- Sets the preload of two 6901 ball bearings, 12 x 24 x 6 mm, on a slowly turning shaft.
- Datum: upper face of the lower bearing.
- The outer rings are held 57.0 mm apart by a spacer with a 20 mm bore.
- The shaft between the bearings is 12 mm.
- A lock nut presses the upper inner ring down, through this part, onto the lower one.
- The inner rings' faces end at about 15.8 mm diameter; nothing may touch the outer rings or the spacer.
- End play differs from one pair of bearings to the next. None may remain.
- Turns at up to 60 rpm, with the shaft.
- Two a machine, so 240 a year.

The bearings lose their play when the inner rings are drawn closer together than the outer ones. So this tube must end up shorter than the 57 mm spacer: nominally 56.9 mm. The right length depends on the pair, and each sleeve is faced to the measured end play plus preload. A sleeve turned to 56.9 mm would have no stock for that, and would overload a pair that needs less than 0.1 mm. So it is first turned to the spacer's 57.0 mm, and faced only when the play is measured. That avoids buying matched bearings.

It is turned from 6061 tube, which faces quickly. The 12.5 mm bore slips over the shaft, and the 15.5 mm outside stays within the inner rings and 2.25 mm from the spacer. Chamfers of 0.3 mm, outside and in the bore, keep burrs off the ring faces; at a sharp edge, facing would leave one against the inner ring. When 0.1 mm is faced off one end, 0.2 mm of its chamfers is left.

The 1.5 mm wall has a section of 66 mm², so each kilonewton from the lock nut shortens the sleeve by about 0.013 mm. That is small beside the 0.1 mm, but not beside the preload: most of the 0.1 mm only takes up end play, and a light preload of 20 to 50 N draws the rings just 0.01 to 0.02 mm closer. So the end play must be measured with the 57.0 mm sleeve in place and the nut at its final torque, and the nut should always be tightened to the same torque.

CAD program (OpenSCAD, mm):

```openscad
// R sleeve.

$fn = 96;

BEARING_LIP = 3;
SLIDE_Z = [158, 242];
R_JOURNAL_D = 12;
HOUSING_Z = 170;
R_BEARING = [12, 24, 6];

// A solid of revolution about z from [diameter, z] corners.
module turned(profile) {
    rotate_extrude()
        polygon([for (p = profile) [p[0] / 2, p[1]]]);
}

R_SHOULDER = HOUSING_Z + BEARING_LIP;
SPACER_L = SLIDE_Z[1] - R_SHOULDER - 2 * R_BEARING[2];
R_SLEEVE_D = [R_JOURNAL_D + 0.5, 15.5];
R_PRELOAD = 0;  // none yet: the sleeve is turned to the spacer's length, and faced to suit its pair of bearings when their play is measured; the lock nut then preloads them back to back
R_SLEEVE_L = SPACER_L - R_PRELOAD;

module spacer_tube(bore, outside, length) {
    turned([
        [bore + 0.6, 0],
        [outside - 0.6, 0],
        [outside, 0.3],
        [outside, length - 0.3],
        [outside - 0.6, length],
        [bore + 0.6, length],
        [bore, length - 0.3],
        [bore, 0.3]
    ]);
}

spacer_tube(R_SLEEVE_D[0], R_SLEEVE_D[1], R_SLEEVE_L);
```
